The crossbar turns a piston rod's stroke into the swing of two gripper jaws. Datum: on the rod's axis, level with the two points where it drives the jaws.

- Jaws: pivots at x ±15.5, 2.2 mm below the datum when shut and 2.2 mm above when open. Each has a mouth 4.0 mm wide, pointing from its pivot, to be driven at x ±4.8. The lips of the mouths turn on a radius of 12.5 mm.
- Rod: 7.98 mm, its end face 6.2 mm above the datum, with an M4 thread.
- Housing cheeks: 12 mm apart. The bar must keep the rod from turning by more than about 1°.
- Sensor cam: post 5 wide and 4.2 high, on the back, centred 4.2 mm above the datum, with its foot 5.275 mm from the axis; M2.5 screw.
- Load: 383 N on each end, greased, for millions of cycles.

The driving ends roll and slide in the mouths, so they are round knuckles of 3.95 mm, with 0.05 mm of play. The steel is 16MnCr5. Both knuckles are finish-milled in one pass while soft, then case-hardened to 58 HRC.

The lips come within 3.0 mm of the rod's axis. The neck above the knuckles is therefore only 5.3 mm wide, with hollows of R0.8 for the upper lips. Above them it widens to a 10 mm hub.

The sides are ground to 11.75 mm, 0.125 mm off each cheek. Over a half-length of 6.8 mm this lets the bar turn about 1°.

The rod's end bears on the floor of an 8 H7 socket, 1.8 mm deep. A countersunk M4 from below holds it without a head standing out. Across the back runs a groove 4.35 mm wide and 0.6 mm deep, which keeps the cam level while its screw clamps it.

The model, in CadQuery:

```python
"""Crossbar. Origin: on the rod's axis, midway between the knuckles."""

from math import cos, radians, sin, sqrt, tan
import cadquery as cq

EDGE = 0.3  # broken edges and the mouths of small holes
LEAD_IN = 0.5  # on the hub's top edges, which enter first between the cheeks
PIVOT_X = 15.5
SOCKET_D = 8
BAR_SOCKET = 1.8
M4_SINK_D = 8.96  # the head of an ISO 10642 M4
LEVER = 10.7  # from a pivot to the middle of the crossbar's end
KNUCKLE_D = 3.95
BAR_HUB_W, BAR_TOP, BAR_UNDER = 10, 8, 1.6
BAR_W = 11.75  # its ground sides run clear of the cheeks, and keep the piston from turning
BAR_RELIEF_R, BAR_RELIEF_ANGLE = 0.8, 29  # room for the jaws' upper lips
BAR_ROOT_R, BAR_EAVE_Z, BAR_EAVE_ANGLE = 1.4, 5.7, 30
BAR_HOLE = 4.2
CAM_UP, CAM_KEY_W, CAM_KEY_DEPTH = 4.2, 4.35, 0.6  # the sensor cam's groove across the back, over the knuckles
KNUCKLE_X = PIVOT_X - LEVER
CAM_FOOT_Y = BAR_W / 2 - CAM_KEY_DEPTH


def relief_centre():
    """Middle of the hollow between the right knuckle and the neck."""
    reach, angle = KNUCKLE_D / 2 + BAR_RELIEF_R, radians(BAR_RELIEF_ANGLE)
    return cq.Vector(KNUCKLE_X - reach * sin(angle), reach * cos(angle))


r, knuckle, over = KNUCKLE_D / 2, cq.Vector(KNUCKLE_X, 0), relief_centre()
under = cq.Vector(KNUCKLE_X - sqrt((r + BAR_ROOT_R) ** 2 - (BAR_UNDER + BAR_ROOT_R) ** 2), -BAR_UNDER - BAR_ROOT_R)
meets_over, meets_under = (knuckle + (centre - knuckle).normalized() * r for centre in (over, under))
neck = over.x - BAR_RELIEF_R
throat_z = BAR_EAVE_Z - (BAR_HUB_W / 2 - neck) * tan(radians(BAR_EAVE_ANGLE))

# Two round knuckles, a neck between the jaws' upper lips, and a hub for the rod.
crossbar = (
    cq.Workplane("XZ")
    .moveTo(0, -BAR_UNDER)
    .lineTo(under.x, -BAR_UNDER)
    .radiusArc((meets_under.x, meets_under.y), BAR_ROOT_R)
    .threePointArc((KNUCKLE_X + r, 0), (meets_over.x, meets_over.y))
    .radiusArc((neck, over.y), BAR_RELIEF_R)
    .lineTo(neck, throat_z)
    .lineTo(BAR_HUB_W / 2, BAR_EAVE_Z)
    .lineTo(BAR_HUB_W / 2, BAR_TOP)
    .lineTo(0, BAR_TOP)
    .mirrorY()
    .extrude(BAR_W / 2, both=True)
    .edges(cq.selectors.BoxSelector((-neck - 0.1, -0.1, throat_z - 0.1), (neck + 0.1, 0.1, throat_z + 0.1)))
    .fillet(BAR_ROOT_R)
    .edges("|X and >Z")
    .chamfer(LEAD_IN)
)

crossbar = (
    crossbar.copyWorkplane(cq.Workplane("XY", origin=(0, 0, BAR_TOP)))
    .hole(SOCKET_D, BAR_SOCKET)
    .edges("%CIRCLE and >Z")
    .chamfer(EDGE / 2)
)

underside = cq.Plane((0, 0, -BAR_UNDER), (-1, 0, 0), (0, 0, -1))
crossbar = (
    crossbar.copyWorkplane(cq.Workplane(underside))
    .cskHole(BAR_HOLE, M4_SINK_D, 90, BAR_TOP + BAR_UNDER)
    .cut(cq.Solid.makeCone(M4_SINK_D / 2, M4_SINK_D / 2 + 1, 1, cq.Vector(0, 0, -BAR_UNDER), cq.Vector(0, 0, -1)))
)

crossbar = crossbar.cut(
    cq.Workplane("XY", origin=(0, BAR_W / 2, CAM_UP)).box(2 * BAR_HUB_W, 2 * CAM_KEY_DEPTH, CAM_KEY_W)
)
crossbar = crossbar.copyWorkplane(cq.Workplane("ZX", origin=(0, CAM_FOOT_Y, CAM_UP))).cskHole(
    2.5, 2.5 + EDGE, 90, CAM_FOOT_Y
)

result = crossbar
```
